This plate closes the front of a benchtop robot's base and carries two side profiles, four deck sections and two table beds, all butting against its rear face; 300 are needed a year, for dry rooms. From the machine's centre line and the bench top, the sides take M6 screws at x ±307, z 34 and 121.5; the decks M4 at x ±12.3, ±94.9, ±215.1 and ±281.4, z 122.5; the beds M5 at x ±107 and ±203, z 109.5, and 4 mm dowels at x ±117 and ±193, z 108. M4 belt draw screws pass at x -177.5 and 132.5, z 124, each pulling 130 N, and their lock screws, under the beds at z 104, must be reached from the front; each bed puts about 115 N on the plate, and a removable console wraps round it, with sheet at z 25.5 and 128.5 and cheeks at x ±317 held by M4 screws at z 44 and 106. The console's leads, mains among them, and the base's cooling air pass through the plate.

The plate has to hold eight profiles square to each other and still let a key through. I cut it from 10 mm 6061-T6 by laser, outline and windows together, then mill the counterbores and ream the dowel holes.

The thickness comes from the screws. An M6 head needs a 6.5 mm counterbore to lie below the face, which leaves 3.5 mm under it, and the cheeks' M4 threads run into the plate's ends, where 10 mm leaves 3 mm on each side. The beds' loads are small beside that.

The plate is 634 mm wide, to fit between the cheeks, and 102 mm high: the console's ledge rests on its top edge and the chin passes 1 mm below it. Two windows of 190 x 50 mm lie under the beds, so that a key reaches the lock screws, and a third of 150 x 50 mm lies in the middle; the console's leads and the cooling air pass through all three. All have 8 mm corners. Their edges are drawn sharp, and must be rounded by 0.5 mm on both faces after cutting, or they chafe the leads, mains among them. The dowel holes are 0.02 mm under size, so the dowels stay in this plate.

CAD program (CadQuery, mm):

```python
"""Front plate."""

import cadquery as cq

PITCH = {3: 0.5, 4: 0.7, 5: 0.8, 6: 1, 8: 1.25, 10: 1}  # M10 is a fine thread
CORE = {3: 2.5, 4: 3.3, 5: 4.2, 6: 5, 8: 6.8}
CLEAR = {3: 3.4, 4: 4.5, 5: 5.5, 6: 6.6, 8: 9}
HEAD_BORE = {3: 6, 4: 7.5, 5: 9, 6: 10.5, 8: 14}
LEAD_IN = 0.4
PRESS = 0.02  # a reamed seat lies this far under its pin, a slip hole this far over


def grid(firsts, seconds):
    return [(a, b) for a in firsts for b in seconds]


def pair(half, middle=0):
    return (middle - half, middle + half)


def shifted(pattern, a, b=0):
    return [(p + a, q + b) for p, q in pattern]


BASE_W = 640
DECK_Z = 130
FOOT_H = 24
DECK_T = 15  # hollow sections
END_T = 10
SHEET = 1.5
SIDE_W = 26
THICK_SHEET = 3
CHIN_Z = FOOT_H + SHEET
SIDE_PORTS = [(-13, 34), (-13, 121.5)]  # from the outer face
TABLE_X, BED_W = 155, 95
DECK_GAP = 0.6  # at each seam, for the extrusions' tolerance
INNER_DECK_W = TABLE_X - BED_W / 2 - 1.5 * DECK_GAP
OUTER_DECK_W = BASE_W / 2 - SIDE_W - TABLE_X - BED_W / 2 - 2 * DECK_GAP
INNER_DECK_X, OUTER_DECK_X = (INNER_DECK_W + DECK_GAP) / 2, BASE_W / 2 - SIDE_W - DECK_GAP - OUTER_DECK_W / 2
DECK_PORT = 12  # end screws, from a section's edge
FRONT_WINDOWS = [(0, 68, 150, 50), (-200, 66, 190, 50), (200, 66, 190, 50)]  # x, z, width, height: a key reaches the belts' lock screws through the outer two; the console's leads and the cooling air pass through all three
WINDOW_R = 8
CHEEK_T = THICK_SHEET
FRONT_W, CHIN_PLAY = BASE_W - 2 * CHEEK_T, 1  # the console's ledge rests on the front plate, and its chin passes under it
CHEEK_SCREWS = grid([-END_T / 2], (44, 106))
FLOOR_DEPTH, FLOOR_T = 30, 8
MOTOR_FACE = -FLOOR_DEPTH - FLOOR_T
DRAW_Z = -18
Y_LEVEL = 142
Y_KIT = dict(v=22.5)
BED_PORTS = grid(pair(48), [-32.5])
BED_DOWELS, BED_DOWEL_D = grid(pair(38), [MOTOR_FACE + FLOOR_T / 2]), 4


def deck_ports(width):
    return grid(pair(width / 2 - DECK_PORT), [0])


DECK_X = {"inner": pair(INNER_DECK_X), "outer": pair(OUTER_DECK_X)}
SIDE_SCREWS = [(s * (BASE_W / 2 + x), z) for s in (-1, 1) for x, z in SIDE_PORTS]
DECK_SCREWS = [p for kind, width in (("inner", INNER_DECK_W), ("outer", OUTER_DECK_W)) for x in DECK_X[kind] for p in shifted(deck_ports(width), x, DECK_Z - DECK_T / 2)]
BED_SCREWS, BED_PINS = [[p for x in pair(TABLE_X) for p in shifted(pattern, x, Y_LEVEL)] for pattern in (BED_PORTS, BED_DOWELS)]
Y_DRAW_AT = grid(pair(TABLE_X, -Y_KIT["v"]), [Y_LEVEL + DRAW_Z])
END_SUNK = {6: 6.5, 5: 5.5, 4: 4.5}

bottom, top = CHIN_Z + CHIN_PLAY, DECK_Z - SHEET
pin_d = BED_DOWEL_D - PRESS

# Counterbored holes for the screws of the sides, the decks and the Y beds, and the beds' dowel holes
plate = (
    cq.Workplane("XZ", origin=(0, -END_T, 0))
    .moveTo(0, (bottom + top) / 2)
    .rect(FRONT_W, top - bottom)
    .extrude(-END_T)
    .pushPoints(SIDE_SCREWS)
    .cboreHole(CLEAR[6], HEAD_BORE[6], END_SUNK[6])
    .pushPoints(BED_SCREWS)
    .cboreHole(CLEAR[5], HEAD_BORE[5], END_SUNK[5])
    .pushPoints(DECK_SCREWS)
    .cboreHole(CLEAR[4], HEAD_BORE[4], END_SUNK[4])
    .pushPoints(BED_PINS)
    .cskHole(pin_d, pin_d + 2 * LEAD_IN, 90)
    .pushPoints(Y_DRAW_AT)
    .hole(CLEAR[4])
)

for x, z, width, height in FRONT_WINDOWS:
    window = (
        cq.Workplane("XZ")
        .center(x, z)
        .rect(width, height)
        .extrude(END_T)
        .edges("|Y")
        .fillet(WINDOW_R)
    )
    plate = plate.cut(window)

# Blind threads, with the tap drill's hole two pitches deeper
taps = (
    cq.Workplane("YZ", origin=(FRONT_W / 2, 0, 0))
    .pushPoints(CHEEK_SCREWS)
    .circle(4 / 2)
    .extrude(-10)
    .pushPoints(CHEEK_SCREWS)
    .circle(CORE[4] / 2)
    .extrude(-(10 + 2 * PITCH[4]))
)

result = plate.cut(taps).cut(taps.mirror("YZ"))
```
